Where a fast-running wire leaves its wheel head for the winding drum, two ruby pins keep it from wandering sideways. They need a holder on the head's end face.

- Wire: 0.18 mm. It passes 16 to 24 mm above the holder's middle plane.
- Heads: two take the same holder. On one, the wire's line lies in the middle of the end face, and the wire leaves at up to 10.4° to either side. On the other, the line and the holder lie 2 mm beside the middle, and the wire runs straight away.
- Pins: 3 mm across and 34 mm long, upright, one on each side of the wire. They must be replaceable.
- End face: 50 mm wide. A 14 mm slot in its middle leaves an 18 mm cheek on either side for fastening.
- Room: 30 mm out from the face.
- Side load: a few newtons at most. Spray and sludge.
- 120 a year.

Sideways play of the wire is what counts, and the two pin holes set it. They lie 1.6 mm either side of the wire's line, so 3 mm pins leave a lane of 0.2 mm for a 0.18 mm wire. The holes are staggered by 7 mm along the wire; side by side they would almost run into each other.

The holder is a T, milled from 12 mm thick stainless 304 because it is always wet. Its flange, 44 mm wide and 6 thick, spans the slot, and two M4 screws at 16 mm from the middle meet the cheeks within 2 mm of their centres. A 16 mm wide tongue reaches 26 mm out and carries the pins.

The pins are glued into the full 12 mm of thickness. Their holes run right through, so a worn pin can be driven out from below. They then stand 28 mm above the middle plane, 4 mm higher than the wire ever runs.

CAD program (OpenSCAD, mm):

```openscad
// Pin holder.

$fn = 96;
eps = 0.01;

PIN_HOLDER = [26, 22, 12];  // length, half width, thickness
RUBY_PINS = [[-20, 1.6], [-13, -1.6]];
RUBY_PIN = [3, 34];  // diameter, length

length = PIN_HOLDER[0];
half = PIN_HOLDER[1];
thick = PIN_HOLDER[2];

flange = 6;
tongue_half = 8;
tongue_radius = 3;
root_radius = 4;

screw_hole = 4.5;  // clearance for M4
screw_y = 16;

module outline() {
    // Fillets at the root of the tongue
    offset(r = -root_radius) offset(delta = root_radius) {
        translate([-flange, -half]) square([flange, 2 * half]);
        // The rounded corners at x = 0 lie within the flange
        offset(r = tongue_radius) offset(delta = -tongue_radius)
            translate([-length, -tongue_half]) square([length, 2 * tongue_half]);
    }
}

module holder() {
    difference() {
        linear_extrude(height = thick, center = true) outline();

        for (p = RUBY_PINS)
            translate(p) cylinder(d = RUBY_PIN[0], h = thick + 2 * eps, center = true);

        // Clearance holes
        for (y = [-screw_y, screw_y])
            translate([-flange - eps, y, 0]) rotate([0, 90, 0])
                cylinder(d = screw_hole, h = flange + 2 * eps);
    }
}

holder();
```
